- Houses the frameless motor behind a robot joint's reducer and holds the rotor's fixed bearing.
- Datum: the reducer's back face, z = 0, with the motor toward -z.
- Reducer: 85 mm across, eight M4 screws on a 77 mm circle that go on into the arm's casting. The casting's recess is 85 mm wide to z = -5, then 67 mm.
- Stator: 60 mm across, from z = -7.5 to -39.5, bonded in.
- A front bearing shield with a 62 mm rim, 2 mm thick, must be centred at z = 0.
- Fixed bearing 15 x 24 x 5, from z = -40.5 to -45.5, bonded.
- The rotor's shaft carries the reducer's wave generator, so the cup must be centred on the reducer, which sits in the casting's 85 mm recess.
- Brake: 54 mm across, from z = -47, on three M3 screws on a 42 mm circle. The motor's leads pass through a 3.4 mm hole in it, on the same circle at -x, opposite a screw.
- Motor torque about 2 Nm; 4,000 rpm. The joint's peak of 110 Nm passes from the reducer to the casting through whatever lies between them.
- 20 a year.

At 4,000 rpm the rotor must run true in its stator, so everything that centres either one should be cut together. The cup is open to the front: the shield's rebate, the 60 mm stator bore and the bearing's seat are all turned in one chucking. Only the brake's side needs a second.

6061 leads the stator's heat to the casting. The body is 66 mm across, which leaves a 3 mm wall and passes the 67 mm hole. A 5 mm flange is clamped under the reducer; friction there passes on 110 / 0.0385 / 8 = 360 N a screw.

The flange centres the cup in the reducer's own recess. It is 84.96 mm across, which leaves 0.02 mm a side, and its rim is turned in the first chucking, with the bores. The screws have too much play to centre anything: with a flange of 84.5 mm the cup could sit 0.25 mm off, and the wave generator with it. A 0.5 mm chamfer on the flange's rear edge keeps it clear of the recess's corner.

The stator stops on a step 1.5 mm wide. The end wall is 6.5 mm thick: 5 for the bearing and a 1.5 mm lip behind it. The bores are 0.04 mm wider than the stator and 0.03 wider than the bearing, for the bond.

Behind, a rim 1.5 mm deep centres the brake. Three M3 threads hold it, and a 3.4 mm hole lets the leads out.

The part in CadQuery (millimetres):

```python
"""Size 25 motor cup. Here z = 0 is the reducer's output face; the brief's datum, its back face, lies at z = -37."""

import math
import cadquery as cq

CLEAR = {2: 2.4, 2.5: 2.9, 3: 3.4, 4: 4.5, 5: 5.5, 6: 6.6, 8: 9, 10: 11, 12: 13.5, 16: 17.5}
SLIP = 0.04  # play: comes off the cup's flange and body, and is added to the stator's bore
BOND = 0.03  # play of the small bearings' seats, which retaining compound fills


def ring(count, circle_d, start=0):
    turns = [math.radians(start + k * 360 / count) for k in range(count)]
    return [(circle_d / 2 * math.cos(a), circle_d / 2 * math.sin(a)) for a in turns]


LIP = 1.5
SHIELD_RIM = 2
LEAD_HOLE = 3.4
SIZE_25 = dict(d=85, length=37, bolts=ring(8, 77, 22.5), m=4, cup=66, flange=5, stator=(60, 34, 32), bearing=(15, 24, 5),
               brake=(54, 12), tail_circle=42, tail_m=3)
PILOT = 1.5  # length of the pilots

size = SIZE_25

# Where the parts of a cartridge begin, from the reducer backward.
width, back = size["bearing"][2], -size["length"]
seat = back - size["flange"]
stator = back - LIP - width - 1
bearing = stator - size["stator"][2] - 1
brake = bearing - width - LIP

outside, stator_r = size["bearing"][1] + BOND, (size["stator"][0] + SLIP) / 2
flange_r, cup_r, lip_r, stop = (size["d"] - SLIP) / 2, (size["cup"] - SLIP) / 2, outside / 2 - 1.5, bearing + 1  # the flange centres the cup in the recess
brake_r, rim = size["brake"][0] / 2, brake - PILOT

cup = (
    cq.Workplane("XZ")
    .polyline([
        (stator_r + 1, back), (flange_r, back), (flange_r, seat + 0.5), (flange_r - 0.5, seat),
        (cup_r, seat), (cup_r, rim + 0.5), (cup_r - 0.5, rim), (brake_r, rim), (brake_r, brake),
        (lip_r, brake), (lip_r, bearing - width), (outside / 2, bearing - width),
        (outside / 2, bearing - 0.3), (outside / 2 + 0.3, bearing),
        (stator_r - 1.5, bearing), (stator_r - 1.5, stop), (stator_r, stop),
        (stator_r, back - SHIELD_RIM), (stator_r + 1, back - SHIELD_RIM),
    ])
    .close()
    .revolve(360, (0, 0), (0, 1))
)

cup = (
    cup.copyWorkplane(cq.Workplane("XY", origin=(0, 0, back)))
    .pushPoints(size["bolts"])
    .circle(CLEAR[size["m"]] / 2)
    .cutBlind(-size["flange"])
)

cup = (
    cup.copyWorkplane(cq.Workplane("XY", origin=(0, 0, brake)))
    .pushPoints(ring(3, size["tail_circle"]))
    .circle(size["tail_m"] / 2)
    .pushPoints([(-size["tail_circle"] / 2, 0)])
    .circle(LEAD_HOLE / 2)
    .cutBlind(width + LIP)
)

result = cup
```
